- Pressure housing of a double-acting air cylinder, 32 mm bore and 10 mm stroke. Depths run from its front face along the bore.
- A cover closes each end in a 33 mm seat. The covers' outer faces lie at depths 3.9 and 40.6 mm; each has a rim 3.7 mm thick and stops on a cone at 20° to the axis, along the innermost 0.6 mm of its rim.
- DIN 472 33 × 1.2 circlips hold the covers, in grooves 34.7 × 1.3 mm.
- Two R 1/8 fittings on one long side feed the bore, at depths between 7.6 and 12 mm and between 31.5 and 36.9 mm.
- Fixture: 34 mm square of M6 screws from either end, or long M4 screws right through.
- 4 mm round switches slide in lengthwise, close to the bore.
- A nitrile piston seal runs in the bore.
- 1.5 MPa proof, up to 1.3 kN on a closure; 0 to 60 °C.
- Room: 50 × 55 mm section. 12,000 a year.

Rib, switch slots and outline are the same along the whole length, so an extruded 6063-T6 section pays at 12,000 a year. It is a 44 mm square, 44.5 mm long, which leaves 2.6 mm of metal outside each circlip groove.

The square's top is only 6 mm from the bore. A 6 mm rib makes room for 7.4 mm of full port thread. A 140° drill point leaves 1.0 mm over the bore beside the 2.2 mm air hole, and 0.8 mm over the end of the cover seat.

Six C-slots, 4.2 mm round with a 3.2 mm mouth, leave 2.3 mm to the bore and 1.0 mm to the circlip grooves, which see no pressure.

The bore is honed to 32.04 mm, hard anodised, which closes it towards 32 mm, and polished for the seal. Each mounting hole is 5 mm through, with M6 thread and an 8 mm counterbore at both ends.

At proof pressure the groove wall carries 1283/90 ≈ 14 MPa.

CAD program (CadQuery, mm):

```python
"""Body. Extruded body with its port rib."""

import math
import cadquery as cq

BORE = 32
STROKE = 10
EDGE_BREAK = 0.3
BODY_SQUARE = 44
BODY_LENGTH = 34.5 + STROKE
BODY_CHAMFER = 2  # on all four long edges
RIB_HEIGHT = 6
RIB_TOP = 16
RIB_FOOT = 23.5
RIB_LEVEL = BODY_SQUARE / 2 + RIB_HEIGHT
PROFILE_RADIUS = 0.4  # blends every corner of the extruded section
HONED_BORE = BORE + 0.04  # 32 H9 once the hard coat has grown in, polished to Ra 0.4 for the piston seal
SLOT_SPACING = 10
SLOT_ROUND = 4.2
SLOT_MOUTH = 3.2
SLOT_DEPTH = 4.3
PORT_INSET = 9
PORT_DEPTHS = (PORT_INSET, BODY_LENGTH - PORT_INSET)
PORT_THREAD = 9.728
PORT_FULL_THREAD = 7.4  # takes the longest R 1/8 of ISO 7-1, wrenched tight
PORT_TAP_LEAD = 1.4  # run-out of a form E bottoming tap, 1.5 pitches
PORT_THREAD_LENGTH = PORT_FULL_THREAD + PORT_TAP_LEAD
PORT_DRILL = 8.6
PORT_DRILL_DEPTH = PORT_THREAD_LENGTH + 1
PORT_DRILL_POINT = 140  # a flatter floor, which leaves 1 of metal over the bore
PORT_MOUTH = 10.3
PORT_ORIFICE = 2.2
DRILL_POINT = 118
MOUNT_SQUARE = 34
MOUNT_THREAD = 6
MOUNT_DRILL = 5
MOUNT_THREAD_DEPTH = 17
MOUNT_COUNTERBORE = 8
MOUNT_COUNTERBORE_DEPTH = 5.5
MOUNT_MOUTH = MOUNT_COUNTERBORE + 2 * EDGE_BREAK
MOUNT_PLACES = [(x * MOUNT_SQUARE / 2, y * MOUNT_SQUARE / 2) for x, y in ((1, 1), (-1, 1), (-1, -1), (1, -1))]
CIRCLIP_GROOVE = 34.7
CIRCLIP_GROOVE_WIDTH = 1.3
CIRCLIP_EDGE = 2.6  # of body before the groove
CIRCLIP_LEAD = (0.3, 0.5)  # on the groove's unloaded wall, which the O-ring passes: across, along
SEAT = 33
SEAT_PLAY = 0.08  # of both covers, before anodising
SEAT_END_PLAY = 0.1  # of both covers to their cones, before anodising, so that the circlips spring fully home
SEAT_LEAD = (0.5, 1.8)  # lead-in for the seals and the circlip: across, along
SEAT_CONE_ANGLE = 20
SEAT_CONE_SLOPE = math.tan(math.radians(SEAT_CONE_ANGLE))
FLANGE_THICKNESS = 3.7
FLANGE_CONE_LENGTH = 0.6
FLANGE_DEPTH = CIRCLIP_EDGE + CIRCLIP_GROOVE_WIDTH
FLANGE_END = FLANGE_DEPTH + FLANGE_THICKNESS
SEAT_DEPTH = FLANGE_END + SEAT_END_PLAY - FLANGE_CONE_LENGTH - SEAT_PLAY / 2 / SEAT_CONE_SLOPE


def cone_height(diameter, angle):
    """Height of a drill's or countersink's point."""
    return diameter / 2 / math.tan(math.radians(angle / 2))


def tapped_hole(mouth, thread, thread_depth, drill, drill_depth, point=DRILL_POINT):
    """The room of a blind tapped hole: countersink, thread and drill point, from z = 0 along +z."""
    return (
        cq.Workplane("XZ")
        .polyline([(0, 0), (mouth / 2, 0), (thread / 2, (mouth - thread) / 2), (thread / 2, thread_depth), (drill / 2, thread_depth),
                   (drill / 2, drill_depth), (0, drill_depth + cone_height(drill, point))])
        .close()
        .revolve(360, (0, 0), (0, 1))
    )


def extruded_body():
    """The extruded section without its bore."""
    half = BODY_SQUARE / 2
    rib = (
        cq.Workplane("XY")
        .polyline([(-RIB_FOOT / 2, half), (RIB_FOOT / 2, half), (RIB_TOP / 2, RIB_LEVEL), (-RIB_TOP / 2, RIB_LEVEL)])
        .close()
        .extrude(BODY_LENGTH)
    )
    lip = half - SLOT_DEPTH + SLOT_ROUND / 2 + math.sqrt(SLOT_ROUND**2 - SLOT_MOUTH**2) / 2
    slot = (
        cq.Workplane("XY")
        .moveTo(half + 1, -SLOT_MOUTH / 2)
        .lineTo(lip, -SLOT_MOUTH / 2)
        .threePointArc((half - SLOT_DEPTH, 0), (lip, SLOT_MOUTH / 2))
        .lineTo(half + 1, SLOT_MOUTH / 2)
        .close()
        .extrude(BODY_LENGTH)
    )
    blank = (
        cq.Workplane("XY")
        .box(BODY_SQUARE, BODY_SQUARE, BODY_LENGTH, centered=(True, True, False))
        .edges("|Z")
        .chamfer(BODY_CHAMFER)
        .union(rib)
    )
    for angle in (0, 180, 270):
        for y in (-SLOT_SPACING / 2, SLOT_SPACING / 2):
            blank = blank.cut(slot.translate((0, y, 0)).rotate((0, 0, 0), (0, 0, 1), angle))
    return blank.edges("|Z").fillet(PROFILE_RADIUS)


def seat_cone_depth(diameter):
    """How far from its end face the cone of a cover's seat has narrowed to this diameter."""
    return SEAT_DEPTH + (SEAT - diameter) / 2 / SEAT_CONE_SLOPE


bore, seat, groove = HONED_BORE / 2, SEAT / 2, CIRCLIP_GROOVE / 2

# bore, with a cover seat and a circlip groove at each end
wall = [(seat + SEAT_LEAD[0], 0), (seat, SEAT_LEAD[1]), (seat, CIRCLIP_EDGE), (groove, CIRCLIP_EDGE), (groove, FLANGE_DEPTH),
        (seat + CIRCLIP_LEAD[0], FLANGE_DEPTH), (seat, FLANGE_DEPTH + CIRCLIP_LEAD[1]), (seat, SEAT_DEPTH),
        (bore, seat_cone_depth(HONED_BORE))]
far_wall = [(r, BODY_LENGTH - z) for r, z in reversed(wall)]
bore_room = (
    cq.Workplane("XZ")
    .polyline([(0, 0), *wall, *far_wall, (0, BODY_LENGTH)])
    .close()
    .revolve(360, (0, 0), (0, 1))
)
body = extruded_body().cut(bore_room)

for end in ("<Z", ">Z"):  # mounting holes
    body = (
        body.faces(end)
        .workplane(origin=(0, 0, 0))
        .pushPoints(MOUNT_PLACES)
        .cboreHole(MOUNT_THREAD, MOUNT_COUNTERBORE, MOUNT_COUNTERBORE_DEPTH, MOUNT_THREAD_DEPTH)
        .pushPoints(MOUNT_PLACES)
        .cskHole(MOUNT_DRILL, MOUNT_MOUTH, 90, BODY_LENGTH)
    )

# air ports
port = (
    tapped_hole(PORT_MOUTH, PORT_THREAD, PORT_THREAD_LENGTH, PORT_DRILL, PORT_DRILL_DEPTH, PORT_DRILL_POINT)
    .union(cq.Workplane("XY").circle(PORT_ORIFICE / 2).extrude(RIB_LEVEL))
    .rotate((0, 0, 0), (1, 0, 0), 90)
)
for depth in PORT_DEPTHS:
    body = body.cut(port.translate((0, RIB_LEVEL, depth)))

result = body
```
